Close the back of a servo motor, carry its rear bearing and lead cooling air round the sealed space. Zero is the frame's joint face on the shaft line; minus is rearward.

- Frame: 176 bore, O-ring 172 × 2, M8 at (±90.5, ±42), dowel 4 at (93.5, 0). Air channels lie at the corners, outside a 198 tube and within 206 × 189.
- Steel bearing seat: 80 outside, 0 to +21; load 870 N.
- Shaft: 20 across from +3 to −10, where the encoder sits on its end.
- Encoder: 36 across, −10 to −37, two M3 screws 48 apart.
- Its cover: at −27, M4 on an 84 circle.
- Fan housing: at −57, pilot 147.8 × 3, M6 on a 168 circle turned 20°, air opening 140.
- Connector: top, 99 up, at −21; 20 mm neck, M3 on a 22 square. Wires run to winding and encoder.
- Feet: 100 down, M10 at ±75, −19.
- M8 hoist eye.
- Earth: one M4 screw inside for the connector's earth lead, one M4 outside on top.

IP65 inside. 600 yearly.

Air must spread from one round opening to four corners while wires and encoder stay dry. Those nested rooms suit a sand core, so this is an A356 casting, with its seats, threads and holes machined.

The outer shell has walls of about 5 mm and tapers from the 206 × 189 mm outline to the fan opening. An 8 mm wall divides the air from the winding space. On it stands the encoder's chamber, 60 mm across, open at −27 mm for its cover.

Under the connector a walled pocket, 24 mm wide, opens toward the winding. A drilled 9 mm passage takes the signal wires on to the encoder, so none of them crosses the air.

The bearing hub projects forward inside the frame, which saves length behind. Four V-shaped notches let the M8 heads sit 8.4 mm from the joint and be reached from the rear. Bosses inside the air space keep the eye's and feet's threads in solid metal.

The model, in build123d:

```python
"""Rear shield."""

import functools
import math
from build123d import *

SHAFT_HEIGHT = 100
LEAD_IN = 0.5
DRAFT = 1
CAST_R = 3
PITCH = {3: 0.5, 4: 0.7, 5: 0.8, 6: 1, 8: 1.25, 10: 1.5, 12: 1.75}
CLEARANCE = {3: 3.4, 4: 4.5, 5: 5.5, 6: 6.6, 8: 9}
SPOT_D = 14
SPOT_DEPTH = 1.6
ROOM_MOUTH_R = 82
FOOT_IN = 54
FOOT_OUT = 87
FOOT_L = 33
FOOT_T = 8
FOOT_HOLE_X = 75
FOOT_HOLE_IN = 19
REAR_FOOT_THREAD, REAR_FOOT_T = 10, 16
TIE = 8
TIE_OUT = 90.5
TIE_ACROSS = 42
REGISTER_D, REGISTER_PLAY, SPIGOT_L = 176, 0.07, 9
GLAND_D = 172.8
GLAND_W = 2.7
GLAND_FROM = 3
DOWEL_X = 93.5
DOWEL_DEPTH = 5
DOWEL_HOLE = 4.3
TUBE_R = 99
WIDTH = 206
HEIGHT = 189
CORNER_R = 8
SQUARE_L, REAR_L, TOP_PAD_HALF = 45, 57, 55
NOTCH_Z, NOTCH_FROM, NOTCH_TO, NOTCH_FLOOR, NOTCH_FLAT = -10, 26, 59.5, 82.5, 11
BACK, BACK_R, WALL = 176, 60, 5
DISC_T, REAR_HUB_R, WINDOW_FROM = 8, 48, 55
CHAMBER_R, CHAMBER_Z, COVER_Z, REAR_SHAFT_HOLE = 30, -10, -27, 25
POCKET_W, POCKET_FROM, POCKET_TO, POCKET_Z = 24, 55, 79, -30
PASSAGE_D, PASSAGE_Z = 9, -18
CONNECTOR_Z, CONNECTOR_HOLE, CONNECTOR_PITCH = -21, 20, 22
CONNECTOR_GLAND_D = 24
CONNECTOR_GLAND_DEPTH = 1.2
REAR_EYE_X = 51
REAR_EYE_Z = -8
EYE = 8
EARTH_X, EARTH_Z, EARTH_TAP = 50, -27, 10
BOND_AT = (-52, 40)
BOND_BOSS_D = 12
BOND_BOSS_L = 16
COVER_PCD, COVER_GLAND_D, COVER_GLAND_W, COVER_GLAND_DEPTH = 84, 70, 2.5, 1.55
COWL_BORE = 140
COWL_PILOT_D = 148
COWL_PILOT_L = 3
COWL_PCD = 168
COWL_TURN = 20
COWL_SCREW = 6
REAR_BEARING, SPRING_H = (35, 72, 17), 4  # 6207
SEAT_WALL = 4
REAR_HUB_L = SPRING_H + REAR_BEARING[2]
TETHER_PITCH = 48
EYE_TAP = 15.5
COVER_TAP = 10
CONNECTOR_TAP = 8
BOND_TAP = 9
COWL_TAP = 16
TETHER_TAP = 10
SIDES = (1, -1)


def polar(radius, angle):
    return radius * math.cos(math.radians(angle)), radius * math.sin(math.radians(angle))


def circle_of(pcd, count, first=0):
    return [polar(pcd / 2, first + 360 * k / count) for k in range(count)]


def four(x, y):
    return [(x, y), (-x, y), (-x, -y), (x, -y)]


SIDE_TIES = four(TIE_OUT, TIE_ACROSS)
COVER_HOLES = circle_of(COVER_PCD, 4, 45)
COWL_HOLES = circle_of(COWL_PCD, 4, COWL_TURN)
TETHER_HOLES = circle_of(TETHER_PITCH, 2)
CONNECTOR_HOLES = [(x, CONNECTOR_Z + z) for x, z in four(CONNECTOR_PITCH / 2, CONNECTOR_PITCH / 2)]


def rounded(points):
    """A flat shape through points; a third number rounds that corner."""
    with BuildSketch(mode=Mode.PRIVATE) as shape:
        Polygon(*[p[:2] for p in points], align=None)
        for p in points:
            if len(p) == 3:
                fillet(shape.vertices().sort_by_distance((p[0], p[1], 0))[0], p[2])
    return shape.sketch


def ring(points):
    """A body of revolution about Z through (radius, z) points."""
    profile = Plane.XZ * rounded(points)
    with BuildPart(mode=Mode.PRIVATE) as body:
        revolve(profile, axis=Axis.Z)
    return body.part


def tube(bore, outside, z0, z1, edge=0.0):
    """A plain ring between two heights, with its four edges chamfered."""
    a, b = bore / 2, outside / 2
    if not edge:
        return ring([(a, z0), (b, z0), (b, z1), (a, z1)])
    return ring([(a + edge, z0), (b - edge, z0), (b, z0 + edge), (b, z1 - edge), (b - edge, z1), (a + edge, z1), (a, z1 - edge), (a, z0 + edge)])


def holes(places, way, d, depth):
    """Flat-bottomed holes that start at each place and run along the way."""
    return [Solid.make_cylinder(d / 2, depth, Plane(origin=p, z_dir=way)) for p in places]


def tap_drill(d):
    return round(d - PITCH[d] + 0.01, 1)


def drill_depth(d, depth):
    return depth + 3 * PITCH[d]


def tapped(places, way, d, depth):
    """Blind threads, with the tap drill's hole running on below them."""
    return holes(places, way, d, depth) + holes(places, way, tap_drill(d), drill_depth(d, depth))


def level(points, z):
    return [(x, y, z) for x, y in points]


def upright(points, y):
    return [(x, y, z) for x, z in points]


def top_plane(y):
    """A plane that looks up; its sketch coordinates are X and -Z."""
    return Plane(origin=(0, y, 0), x_dir=(1, 0, 0), z_dir=(0, 1, 0))


def spigot_profile(face, way):
    """The outside of a shield's spigot, from the joint face to its tip, with the O-ring's groove."""
    r, g = (REGISTER_D - REGISTER_PLAY) / 2, GLAND_D / 2
    steps = [(r, 0), (r, GLAND_FROM), (g, GLAND_FROM), (g, GLAND_FROM + GLAND_W), (r, GLAND_FROM + GLAND_W), (r, SPIGOT_L - LEAD_IN), (r - LEAD_IN, SPIGOT_L)]
    return [(radius, face + way * z) for radius, z in steps]


REAR_FOOT_HOLES = [(side * FOOT_HOLE_X, -FOOT_HOLE_IN) for side in SIDES]


def notch_sketch(grown=0.0):
    """The four V-shaped notches in which the rear tie screws sit."""
    out = WIDTH / 2
    with BuildSketch(mode=Mode.PRIVATE) as notches:
        Polygon((NOTCH_FLOOR, TIE_ACROSS + NOTCH_FLAT / 2), (NOTCH_FLOOR, TIE_ACROSS - NOTCH_FLAT / 2), (out, NOTCH_FROM), (out + 6, NOTCH_FROM),
                (out + 6, NOTCH_TO), (out, NOTCH_TO), align=None)
        fillet(notches.vertices().group_by(Axis.X)[0], 2 * CAST_R)
        if grown:
            offset(amount=grown)
        mirror(about=Plane.XZ)
        mirror(about=Plane.YZ)
    return notches.sketch


def drafted_pad(x0, x1, length, corner=2):
    """A pad's plan, from the joint face back, as sketched on a plane that looks up."""
    lean = length * math.tan(math.radians(DRAFT))
    return rounded([(x0, 0), (x1, 0), (x1 - lean, length, corner), (x0 + lean, length, corner)])


def cable_pocket():
    """The room under the connector, open toward the winding."""
    with BuildPart() as pocket:
        with BuildSketch():
            with Locations((0, (POCKET_FROM + POCKET_TO) / 2)):
                RectangleRounded(POCKET_W, POCKET_TO - POCKET_FROM, WALL)
        extrude(amount=POCKET_Z, taper=2 * DRAFT)
    return pocket.part


@functools.cache
def rear_shield_solid():
    """The rear shield's outside, before the plenum is cored out."""
    notches = notch_sketch()
    pads = [(TUBE_R, -12, drafted_pad(-TOP_PAD_HALF, TOP_PAD_HALF, SQUARE_L)),  # connector
            (TUBE_R, -12, drafted_pad(REAR_EYE_X + REAR_EYE_Z - 1, REAR_EYE_X - REAR_EYE_Z + 1, -2 * REAR_EYE_Z + 1, 7)),  # lifting eye
            *[(-SHAFT_HEIGHT, FOOT_T, drafted_pad(*sorted((side * FOOT_IN, side * FOOT_OUT)), FOOT_L)) for side in SIDES]]
    with BuildPart() as shield:
        with BuildSketch():
            RectangleRounded(WIDTH, HEIGHT, CORNER_R)
        extrude(amount=-SQUARE_L, taper=DRAFT)
        add(shield.faces().sort_by(Axis.Z)[0])
        with BuildSketch(Plane.XY.offset(-REAR_L)):
            RectangleRounded(BACK, BACK, BACK_R)
        loft()
        for y, height, plan in pads:
            extrude(top_plane(y) * plan, amount=height, dir=(0, 1, 0))
        # The flange that closes the frame's underside
        with BuildSketch():
            with Locations((0, 10 - TUBE_R)):
                Rectangle(2 * FOOT_IN + 4, 20)
        extrude(amount=-DISC_T, taper=2 * DRAFT)
        with BuildSketch(Plane.XY.offset(NOTCH_Z)):
            add(notches)
        extrude(amount=-REAR_L, taper=-DRAFT, mode=Mode.SUBTRACT)
        # Spigot, bearing hub and cable pocket
        add(ring([(ROOM_MOUTH_R - 1, 0), *spigot_profile(0, 1), (ROOM_MOUTH_R, SPIGOT_L)]))
        add(ring([(0, -1), (REAR_HUB_R + 5, -1), (REAR_HUB_R + 5, 0), (REAR_HUB_R + 1, 0, CAST_R), (REAR_HUB_R, REAR_HUB_L), (0, REAR_HUB_L)]))
        add(cable_pocket(), mode=Mode.SUBTRACT)
    return shield.part


@functools.cache
def plenum():
    """The air's way through the rear shield, from the fan's opening to the four corner windows."""
    w, h, notch_walls = WIDTH - 2 * WALL - 1, HEIGHT - 2 * WALL - 1, notch_sketch(WALL + 0.5)
    with BuildPart() as air:
        for z, a, b, r in ((0, w, h, WALL), (2 - SQUARE_L, w, h, WALL), (WALL + 1 - REAR_L, BACK - 14, BACK - 14, BACK_R)):
            with BuildSketch(Plane.XY.offset(z)):
                RectangleRounded(a, b, r)
        loft(ruled=True)
        add(holes([(0, 0, -SQUARE_L)], (0, 0, -1), COWL_BORE, REAR_L - SQUARE_L))
        extrude(notch_walls, amount=-REAR_L, dir=(0, 0, 1), mode=Mode.SUBTRACT)
        # The end wall of the winding space, and the encoder's chamber on it
        with BuildSketch():
            Circle(TUBE_R)
            Rectangle(2 * WINDOW_FROM, HEIGHT)
            Rectangle(WIDTH, 2 * NOTCH_TO)
        extrude(amount=-DISC_T, mode=Mode.SUBTRACT)
        add(ring([(0, -DISC_T + 1), (REAR_HUB_R + 10, -DISC_T + 1), (REAR_HUB_R + 10, -DISC_T), (REAR_HUB_R + 1, -DISC_T, 2 * CAST_R), (REAR_HUB_R, COVER_Z), (0, COVER_Z)]), mode=Mode.SUBTRACT)
        # Wall round the cable pocket, and its bridge to the chamber
        with BuildSketch():
            with Locations((0, (POCKET_FROM - WALL + TUBE_R) / 2)):
                RectangleRounded(POCKET_W + 2 * WALL + 2, TUBE_R - POCKET_FROM + WALL, WALL)
        extrude(amount=POCKET_Z - WALL - 1, mode=Mode.SUBTRACT)
        with BuildSketch():
            with Locations((0, REAR_HUB_R)):
                Rectangle(POCKET_W, 20)
        extrude(amount=COVER_Z + 1, mode=Mode.SUBTRACT)
        # Bosses for the eye, the inner earth screw, the feet and the cowl
        add(holes([(REAR_EYE_X, TUBE_R, REAR_EYE_Z)], (0, -1, 0), -2 * REAR_EYE_Z - 1, EYE_TAP + 9), mode=Mode.SUBTRACT)
        add(holes(level([BOND_AT], 0), (0, 0, -1), BOND_BOSS_D, BOND_BOSS_L), mode=Mode.SUBTRACT)
        add(holes(upright(REAR_FOOT_HOLES, -SHAFT_HEIGHT), (0, 1, 0), 2 * REAR_FOOT_THREAD, REAR_FOOT_T), mode=Mode.SUBTRACT)
        with BuildSketch(Plane.XY.offset(-REAR_L)):
            with PolarLocations(COWL_PCD / 2 + 7, 4, COWL_TURN):
                SlotOverall(28, 14)
        extrude(amount=REAR_L - SQUARE_L + 4, mode=Mode.SUBTRACT)
    return air.part


REAR_SEAT_R = REAR_BEARING[1] / 2 + SEAT_WALL

seat, down = REAR_SEAT_R, (0, -1, 0)
with BuildPart() as shield:
    add(rear_shield_solid())
    add(plenum(), mode=Mode.SUBTRACT)
    # Bearing seat, shaft hole, encoder chamber and the cowl's register
    add(ring([(0, REAR_HUB_L), (seat + LEAD_IN, REAR_HUB_L), (seat, REAR_HUB_L - LEAD_IN), (seat, 0), (REAR_SHAFT_HOLE / 2, 0), (REAR_SHAFT_HOLE / 2, CHAMBER_Z),
              (CHAMBER_R, CHAMBER_Z), (CHAMBER_R, COVER_Z), (0, COVER_Z)]), mode=Mode.SUBTRACT)
    add(holes([(0, 0, -REAR_L)], (0, 0, 1), COWL_PILOT_D, COWL_PILOT_L + 0.5), mode=Mode.SUBTRACT)
    add(tube(COVER_GLAND_D - COVER_GLAND_W, COVER_GLAND_D + COVER_GLAND_W, COVER_Z, COVER_Z + COVER_GLAND_DEPTH), mode=Mode.SUBTRACT)
    add(holes(level(SIDE_TIES, 0), (0, 0, -1), CLEARANCE[TIE], -NOTCH_Z) + holes(level(SIDE_TIES, NOTCH_Z), (0, 0, 1), SPOT_D, SPOT_DEPTH), mode=Mode.SUBTRACT)
    add(holes([(DOWEL_X, 0, 0)], (0, 0, -1), DOWEL_HOLE, DOWEL_DEPTH + 0.5), mode=Mode.SUBTRACT)
    add(tapped(level([BOND_AT], 0), (0, 0, -1), 4, BOND_TAP), mode=Mode.SUBTRACT)
    add(tapped(level(COVER_HOLES, COVER_Z), (0, 0, 1), 4, COVER_TAP), mode=Mode.SUBTRACT)
    add(holes(level(TETHER_HOLES, CHAMBER_Z), (0, 0, 1), 3, TETHER_TAP), mode=Mode.SUBTRACT)
    add(holes(level(COWL_HOLES, -REAR_L), (0, 0, 1), COWL_SCREW, COWL_TAP), mode=Mode.SUBTRACT)
    # Connector seat, cable passage, eye, earth screw and feet
    add(holes([(0, TUBE_R, CONNECTOR_Z)], down, CONNECTOR_HOLE, TUBE_R - POCKET_TO + 4), mode=Mode.SUBTRACT)
    add(holes([(0, TUBE_R, CONNECTOR_Z)], down, CONNECTOR_GLAND_D, CONNECTOR_GLAND_DEPTH), mode=Mode.SUBTRACT)
    add(holes([(0, POCKET_TO, PASSAGE_Z)], down, PASSAGE_D, POCKET_TO - CHAMBER_R + 2), mode=Mode.SUBTRACT)
    add(tapped(upright(CONNECTOR_HOLES, TUBE_R), down, 3, CONNECTOR_TAP), mode=Mode.SUBTRACT)
    add(tapped([(REAR_EYE_X, TUBE_R, REAR_EYE_Z)], down, EYE, EYE_TAP), mode=Mode.SUBTRACT)
    add(holes([(EARTH_X, TUBE_R, EARTH_Z)], down, 4, EARTH_TAP + 1), mode=Mode.SUBTRACT)
    add(holes(upright(REAR_FOOT_HOLES, -SHAFT_HEIGHT), (0, 1, 0), REAR_FOOT_THREAD, REAR_FOOT_T), mode=Mode.SUBTRACT)

result = shield.part
```
